- Left part of the surround of a fireplace heater. It hides the masonry opening and houses the switch box.
- Datum: heater's middle (distances to the left), hearth, and the plate's back plane.
- Opening edge at 400 mm. Door edge at 342.
- Neighbouring surround pieces, 23 mm thick: one above, underside at 517 mm high; one at the lower right, ending at 355 and reaching 93 high.
- Hangs on a flat steel bracket behind it, with M6 screws at 385, at heights 150 and 460.
- Switch box: from 404 to 459, heights 12 to 152, reaching 16.5 mm forward of the back plane, with M4 screws at 425, heights 48 and 136. Its outer side must stay reachable for cord, switch and fuse.
- Wires cross to the lower right neighbour at height 26.
- Carries only itself and the box. Warm, in full view.
- 2,000 a year.

The switch box ends at 459, so the plate runs from 358 to 460, which also covers the opening's edge by 60 mm. In height it goes from 2 to 514, leaving a 3 mm seam above.

Grey iron, sand-cast, gives the visible face and the hollow back in one piece. It is 23 thick like its neighbours, with 6 mm walls and 1.5 degrees of draft. The hollow is 17 deep, so the box, which reaches 16.5 mm into it, fits. The outer wall is left out between heights 10 and 154, which opens the box's side to the hand. A smaller notch in the inner wall lets the wires through at 26.

Four 16 mm bosses take the screws, M6 for the bracket and M4 for the box. Their holes stop 15 mm deep, so the front stays unbroken. Stove paint covers all but the threads.

CAD program (CadQuery, mm):

```python
"""Left faceplate."""

import cadquery as cq

M4 = 4
M6 = 6
FACE_T, WALL, DRAFT, EDGE_R, CORE_R = 23, 6, 1.5, 5, 3
OUTER_X = 460
JOINT_X = 358
SEAM = 3
FOOT_Z = 2
FRIEZE_Z = 517
LEFT_FACE = (-OUTER_X, -JOINT_X, FOOT_Z, FRIEZE_Z - SEAM)
BOSS_D, THREAD_L = 16, 12
SIDE_BOSS_X = 385
SIDE_BOSS_Z = (150, 460)
SIDE_BOSSES = [(-SIDE_BOSS_X, z) for z in SIDE_BOSS_Z]
SWITCH_BOX = (-459, -404, 12, 152)
CORD_Z = 26
SWITCH_BOSSES = [(-425, 48), (-425, 136)]
HARNESS_NOTCH = (-JOINT_X - 2 * WALL, -JOINT_X + SEAM + 2 * WALL, CORD_Z - 12, CORD_Z + 12)


def patch(u0, u1, v0, v1, radius=0):
    """A rectangle between four edges."""
    sketch = cq.Workplane("XZ").center((u0 + u1) / 2, (v0 + v1) / 2)
    sketch = sketch.rect(u1 - u0 - 2 * radius, v1 - v0 - 2 * radius)
    return sketch.offset2D(radius) if radius else sketch


def drafted(edges, depth, radius):
    """A block with draft and round edges, standing on a plane: a casting's body, or the sand that hollows it."""
    return patch(*edges, radius + 1).extrude(depth, taper=DRAFT).faces("<Y").edges().fillet(radius)


def faceplate(edges, hollows, bosses):
    """An iron shell, open at the back, with bosses for its brackets."""
    floor = FACE_T - WALL
    casting = drafted(edges, FACE_T, EDGE_R)
    for hollow in hollows:
        casting = casting.cut(drafted(hollow, floor, CORE_R))
    casting = casting.union(
        cq.Workplane("XZ").pushPoints(bosses).circle(BOSS_D / 2).extrude(floor, taper=-DRAFT)
    )
    return (
        casting.edges("%CIRCLE")
        .filter(lambda edge: abs(edge.Center().y + floor) < 0.01 and edge.radius() > BOSS_D / 2)
        .fillet(CORE_R)
    )


def inside(edges, by=WALL):
    return [edge + by * way for edge, way in zip(edges, (1, -1, 1, -1))]


def harness_notch():
    """Leads the wires from the hollow of this plate into that of its lower right neighbour"""
    return drafted(HARNESS_NOTCH, FACE_T - WALL - CORE_R, CORE_R)


# notch for the switch box
switch_notch = patch(
    -OUTER_X - WALL, -OUTER_X + 2 * WALL, SWITCH_BOX[2] - 2, SWITCH_BOX[3] + 2
).extrude(FACE_T - WALL, taper=DRAFT)

result = (
    faceplate(LEFT_FACE, [inside(LEFT_FACE)], SIDE_BOSSES + SWITCH_BOSSES)
    .cut(switch_notch)
    .cut(harness_notch())
    .cut(cq.Workplane("XZ").pushPoints(SIDE_BOSSES).circle(M6 / 2).extrude(THREAD_L + 3))
    .cut(cq.Workplane("XZ").pushPoints(SWITCH_BOSSES).circle(M4 / 2).extrude(THREAD_L + 3))
)
```
